- Job: a cross-member that joins two upright posts of a cart and carries one edge of a robot arm's mounting plate.
- Posts: 30 mm square steel tube, centred 161 mm either side of the middle, with tops cut to the plate's slope. The part is welded on them.
- Plate: 15 mm thick, 30 mm above the post tops. It is held by two M8 bolts from below, 100 mm either side of the middle.
- Load: the arm's weight, when stretched out, pulls or pushes with up to 430 N at each bolt.
- The bolts must stay tight for years.
- Dry, inside a closed cabinet.
- Two per cart, 400 a year.

Square tube of 30 x 30 x 2 fills the 30 mm between posts and plate, and gives flat faces to both. S235 welds to the posts without trouble. Sawn to 352 mm, it ends flush with their outer faces.

Each bolt lies 61 mm from the centre of its post, so the bending moment there is 430 x 61 = 26,200 N mm. With holes through the top and bottom walls the section modulus is about 1,130 mm³, which gives 23 MPa. Strength isn't the problem; crushing is. An M8 bolt tightened across a 2 mm hollow section would dent it and lose its tension.

So the holes are 14.1 mm, wide enough for a 14 mm steel sleeve that is welded in and takes the clamping force from wall to wall. Both holes are drilled in one jig, so that the pair lines up with the plate.

The model, in CadQuery:

```python
"""Top rail."""

import cadquery as cq

MIDDLE = 145  # from the cart's middle to the posts' inner faces, less the 1 mm SHIM
TUBE = 30
TUBE_WALL = 2
TUBE_R = 3
SHIM = 1
POST_Y = MIDDLE + SHIM + TUBE / 2
RAIL_SLEEVE = 14
RAIL_BOLT_Y = 100


def tube(length):
    bore = TUBE - 2 * TUBE_WALL
    inside = cq.Workplane("XY").box(bore, length, bore).edges("|Y").fillet(TUBE_R - TUBE_WALL)
    return cq.Workplane("XY").box(TUBE, length, TUBE).edges("|Y").fillet(TUBE_R).cut(inside)


result = (
    tube(2 * (POST_Y + TUBE / 2))
    .faces(">Z")
    .workplane(origin=(0, 0, 0))
    .pushPoints([(0, -RAIL_BOLT_Y), (0, RAIL_BOLT_Y)])
    .hole(RAIL_SLEEVE + 0.1)
)
```
